- Carries one track wheel of a mowing robot on two 6204 bearings (bore 20, width 14).
- From the wheel's middle: the bearings lie 11 to 25 mm out on each side, and the supporting plates' inner faces are 36 mm out.
- An M12 bolt runs along the axis and draws the plates together. They must clamp the row of inner rings, spacer and shields, which is 71.4 mm long.
- The rings must slide on by hand.
- Worst load: 5 kN across the axis, at the front wheel when the robot reverses at peak torque.
- Wet, muddy surroundings, behind seals.
- 1,200 a year.

The bolt must squeeze the rings, not the axle, so the axle has to be shorter than the 71.4 mm row. I make it 71 mm, which leaves 0.4 mm when everything is tight.

It is a sleeve, 19.98 mm outside so that the rings slide on, with a 12.5 mm bore for the M12 bolt. Half the load acts at the middle of each bearing, 18 mm from the plate: 2,500 N × 18 mm = 45 N m. The section modulus is 663 mm³, which gives 68 MPa even without help from the bolt. C45 carries that easily and turns cleanly.

The piece is drilled through, then turned against a centre. Both bearing seats come from one pass, so they share an axis. Chamfers of 0.6 mm at the ends lead the rings on. Zinc plating protects it if water gets past the seals. The 19.98 mm is measured over the zinc: for a layer of 0.008 mm the outside is turned to 19.964 mm, or the rings could bind.

The part in FreeCAD (millimetres):

```python
"""Wheel axle. Slides through the inner rings; its bolt clamps them, the spacer and the shields between the beam plates.
Drawn along z from one end; the wheel's middle is at z = 35.5."""

import FreeCAD as App
import Part
from FreeCAD import Vector

WHEEL_BEARING = (20, 47, 14)  # 6204
BEAM_GAP = 72
SLIP = 0.02


def spun(points):
    """Feature: a profile of (radius, z) revolved about z."""
    corners = [Vector(r, 0, z) for r, z in points]
    face = Part.Face(Part.makePolygon(corners + corners[:1]))
    return face.revolve(Vector(0, 0, 0), Vector(0, 0, 1), 360)


AXLE_R, AXLE_L, AXLE_BORE = (WHEEL_BEARING[0] - SLIP) / 2, BEAM_GAP - 1, 12.5
AXLE_PROFILE = [(AXLE_R - 0.6, 0), (AXLE_R, 0.6), (AXLE_R, AXLE_L - 0.6), (AXLE_R - 0.6, AXLE_L)]
profile = AXLE_PROFILE
bore = AXLE_BORE

result = spun([(bore / 2, profile[0][1]), *profile, (bore / 2, profile[-1][1])])
Part.show(result)
```
